- Moves twelve pistons together, 18 mm down and back, driven by one central steel stem. End pistons mustn't lag behind the middle ones.
- Datum: the stem's lower end. The stem is 3.98 mm across, with an anchoring groove from 1.5 to 2.8 mm, 3.2 mm at its root.
- Pistons: 9 mm pitch, 5.05 mm shanks, heads 6.8 mm across and 1.4 mm thick, undersides at -3.1 mm. They go in from the front and need a little side float.
- Each head carries a spring, 2.8 mm across and 8 mm long when free, that must end at -1.3 mm, pressed to 7 mm.
- Each seal drags with about 0.15 N.
- Room: a guide bush at 6.2 mm above, cylinder tops at -23 mm below, 114 mm between side walls, 9 mm front to back near the stem.
- Steam at 121 °C. 20,000 a year.

Lag is the issue. Six seals on each side drag with 0.9 N in all. A plain plate 8 mm wide and 1.8 mm thick would give way by about 0.25 mm at its end, taking 14 GPa for the material. An I-section 6.6 mm high, with two such flanges, has some forty times the stiffness.

PPS-GF40 supplies that modulus and bears steam. It is moulded over the stem: a hub 7.6 mm across fills the groove, so nothing can work loose.

Below the beam hang twelve T-slots, open front and back along the mould's pull. They are 7.2 mm wide for the heads and 5.3 mm for the shanks, which leaves 0.125 mm of float a side. Ramps 1 mm deep at the slot mouths press each spring from 8 to 7 mm as the piston slides in. The underside is at -4.3 mm, so the bar stops 0.7 mm above the cylinders.

The part in CadQuery (millimetres):

```python
"""Piston bar. Moulded over the stem, whose foot is its origin."""

import math

import cadquery as cq

DRAFT = 0.6
CHANNELS, PITCH = 12, 9
CHANNEL_X = [PITCH * (i - (CHANNELS - 1) / 2) for i in range(CHANNELS)]
PISTON_D = 5.05
BAR_Z = 67.5
HEAD_Z = 68.7
BEAM_Z, BEAM_TOP, BEAM_WALL = 70.5, 77.1, 1.8
STEM_Z, CLIP_Z, STEM_TOP, CLIP_D, CLIP_T, CLIP_GROOVE, ANCHOR_Z = 71.8, 117, 141, 2.3, 0.6, 0.65, 1.5
BUSH_BORE = 4
STEM_PLAY = 0.02
STEM_D = BUSH_BORE - STEM_PLAY


def make_stem():
    stem = cq.Workplane("XY").circle(STEM_D / 2).extrude(STEM_TOP - STEM_Z).edges("%CIRCLE").chamfer(0.5)
    for z, width, root in stem_grooves():
        stem = stem.cut(cq.Workplane("XY", origin=(0, 0, z)).circle(STEM_D).circle(root / 2).extrude(width))
    return stem


def stem_grooves():
    """Height above the stem's foot, width and root diameter: one anchors the bar, one takes the clip."""
    return (ANCHOR_Z, 2 * CLIP_GROOVE, 3.2), (CLIP_Z + CLIP_T - CLIP_GROOVE - STEM_Z, CLIP_GROOVE, CLIP_D)


end, flange = CHANNEL_X[-1] + 7.3, BEAM_Z + BEAM_WALL
flare = 4 * math.tan(math.radians(DRAFT))  # what the draft opens a slot by, per wall, at the bar's sides

comb = (
    cq.Workplane("XZ")
    .center(0, (BAR_Z + flange) / 2)
    .rect(2 * end, flange - BAR_Z)
    .extrude(4, taper=DRAFT)
)
# T-slots let the pistons float sideways
heads = (
    cq.Workplane("ZX", origin=(0, -4, 0))
    .pushPoints([((HEAD_Z + BEAM_Z) / 2, x) for x in CHANNEL_X])
    .rect(BEAM_Z - HEAD_Z + 2 * flare, 7.2 + 2 * flare)
    .extrude(4, taper=DRAFT)
)
necks = (
    cq.Workplane("ZX", origin=(0, -4, 0))
    .pushPoints([(BEAM_Z - 2.5, x) for x in CHANNEL_X])
    .rect(5, PISTON_D + 0.25 + 2 * flare)
    .extrude(4, taper=DRAFT)
)
# an I-beam, so that the outer pistons don't lag
beam = (
    cq.Workplane("XZ")
    .center(0, BEAM_TOP - BEAM_WALL / 2)
    .rect(2 * CHANNEL_X[-1], BEAM_WALL)
    .extrude(4, taper=DRAFT)
)
comb = comb.cut(heads).cut(necks).union(beam).mirror("XZ", union=True)

# they press a piston's spring down as it slides in
ramps = (
    cq.Workplane("YZ")
    .polyline([(1.8, 0), (4, 0), (4, 1)])
    .close()
    .extrude(1.8, both=True)
    .mirror("XZ", union=True)
)

inside = cq.Workplane("XY", origin=(0, 0, flange - 0.5))
height = BEAM_TOP - flange
web = inside.rect(2 * (CHANNEL_X[-1] - 0.5), 2).extrude(height)
hub = inside.circle(3.8).extrude(height)

bar = comb.union(web).union(hub).translate((0, 0, -STEM_Z))
for x in CHANNEL_X:
    bar = bar.cut(ramps.translate((x, 0, BEAM_Z - STEM_Z)))
bar = bar.cut(make_stem())

result = bar
```
